- Upper member on one side of a guard over a slope mower's engine. If the mower lands on its back, it lies on two of these.
- Datum: midway between the posts, level with their outer top corners.
- Posts: 30 x 30 x 2 tube, upright, one at each end, with outer faces 858 apart.
- Two 22 mm cross bars join its inner face, 244.5 ahead of and 226.5 behind the middle.
- The engine's housing reaches 7 above the datum at the usual cutting height, and 32 at the highest. Its starter handle stands 23 higher. The engine should not touch the ground when the mower lies upside down.
- Load: half of 200 kg, 981 N, at the middle.
- The mower may be 109 higher than the datum at most.
- Branches slide along it. Outdoor use, 600 a year.

The middle has to stand higher than the ends, and branches should slide off. An arch does both with one tube and no joint at the top.

The tube is 30 x 30 x 2 in S235, like the posts, so the corners meet full face. With 981 N at the middle and 828 mm between post centres, the moment is 203 N m. Its section modulus of about 1,860 mm³ gives 110 MPa, under half of yield.

It is rolled to a radius of 2,890 at the top face, which lifts the crown 32 mm above the ends. On posts that end at the datum, that would miss the brief at both heights. At the usual cutting height the engine's housing would have 25 mm of clearance, but the starter handle only 2, which the rail loses by bending under the load. At the highest the housing would be just level and the handle would stand 23 mm above the crown, so the mower would lie on its engine. The posts' designer is therefore asked to make all four posts 40 mm longer, which must be done before the guard is built, and RAIL_END_Z in the model is the height for these. The crown then stands 72 above the datum, of the 109 allowed. With 2 mm taken off for bending, it clears the handle by 40 mm at the usual height and by 15 mm at the highest.

The ends slope at 8.5 degrees, so both are mitred at 41 degrees, half the angle to the post. The mitres are milled after rolling, because rolling would shift them. The cross bars are welded on, so the rail needs no holes. Finish: powder coat.

The model, in build123d:

```python
"""Rail. Rolled to an arch about the x axis, with its crown at the origin, and mitred to the posts."""

import math
from build123d import *

SIDES = (1, -1)
X = Vector(1, 0, 0)
TUBE, TUBE_WALL, TUBE_R = 30, 2, 3  # square tube of rail and posts: side, wall, corner radius
RAIL_FRONT = -414.5
RAIL_REAR = 443.5
RAIL_END_Z = 531  # outer top corners of the posts, 40 above the brief's datum
RAIL_RISE = 32
RAIL_HALF = (RAIL_REAR - RAIL_FRONT) / 2
RAIL_R = round((RAIL_HALF**2 + RAIL_RISE**2) / (2 * RAIL_RISE), -1)  # of its top face
RAIL_TURN = math.degrees(math.asin(RAIL_HALF / RAIL_R))
RAIL_AXIS_Z = RAIL_END_Z - RAIL_R * math.cos(math.radians(RAIL_TURN))
MITRE = round(45 - RAIL_TURN / 2)


def tube_section(w=TUBE, h=TUBE, on=Plane.XY):
    with BuildSketch() as sketch:
        RectangleRounded(w, h, TUBE_R)
        RectangleRounded(w - 2 * TUBE_WALL, h - 2 * TUBE_WALL, TUBE_R - TUBE_WALL, mode=Mode.SUBTRACT)
    return on * sketch.sketch


end_z = RAIL_END_Z - RAIL_AXIS_Z - RAIL_R
with BuildPart() as rail:
    with BuildLine(Plane.YZ) as path:
        CenterArc((0, -RAIL_R), RAIL_R - TUBE / 2, 90 - RAIL_TURN - 0.1, 2 * RAIL_TURN + 0.2)
    sweep(tube_section(on=Plane(path.line @ 0, X, path.line % 0)), path.line)
    for s in SIDES:
        split(bisect_by=Plane((0, s * RAIL_HALF, end_z), X, (0, -s * math.sin(math.radians(MITRE)), math.cos(math.radians(MITRE)))))

result = rail.part
```
